- This tube is the core of a pool robot's rear brush and also the axle that carries drive from the right rear wheel to the left one.
- Datum: the tube's middle. The flanges of its two hubs stand 286 mm apart.
- Each hub enters 22 mm deep with a 45.6 mm spigot that has two opposite slots, 4.2 mm wide.
- A 4 by 50 mm steel pin passes through each hub, 131 mm from the middle and square to the slots. Its ends must not stand proud.
- A soft brush skin with a 48.75 mm bore is stretched over the whole length and must grip.
- Torque: up to 3.7 N·m, reversing, at 55 rpm.
- Flooded with chlorinated water.
- 100,000 a year.

The section is the same from end to end, so I buy it as an extruded PVC profile, saw it to 286 mm and drill it in a jig. PVC does not mind chlorine.

The outside is 50 mm: it stretches the skin by 2.5%, and the 50 mm pins end flush under it. A 2 mm wall leaves a 46 mm bore, 0.4 mm over the spigots. Torsion is slight: 3,700 / (2π × 24² × 2) = 0.5 MPa.

Two keys, 4 mm wide and 2 mm high, run along the bore and enter the hubs' slots. They cost nothing extra in an extrusion and set the hubs' angle. The pins, through 4.1 mm holes 12 mm from each end, tie tube and hubs into one axle. If the pins take all the torque, each wall sees 3,700 / 48 = 77 N on 4 by 2 mm, about 10 MPa.

The model, in FreeCAD:

```python
"""Rear tube."""

import FreeCAD as App
import Part
from FreeCAD import Vector

TUBE_WALL = 2
KEY = 4
TUBE, HALF = 50, 143  # diameter, half length
HUB_PIN = (4, 50)
HUB_PIN_AT = 12


def hub_pin_hole(d, z):
    return Part.makeCylinder(d / 2, 2 * HUB_PIN[1], Vector(0, -HUB_PIN[1], z), Vector(0, 1, 0))


def brush_tube(tube, half):
    base = Vector(0, 0, -half)
    outer = Part.makeCylinder(tube / 2, 2 * half, base)
    inner = Part.makeCylinder(tube / 2 - TUBE_WALL, 2 * half, base)
    key_at = tube / 2 - TUBE_WALL - 0.5
    # two keys set the hubs' angle; the pins, with less play, take the torque
    keys = [Part.makeBox(3, KEY, 2 * half, Vector(side * key_at - 1.5, -KEY / 2, -half)) for side in (-1, 1)]
    return outer.cut(inner).multiFuse(keys).removeSplitter()


part = brush_tube(TUBE, HALF)
for side in (-1, 1):
    part = part.cut(hub_pin_hole(HUB_PIN[0] + 0.1, side * (HALF - HUB_PIN_AT)))

result = part
Part.show(result)
```
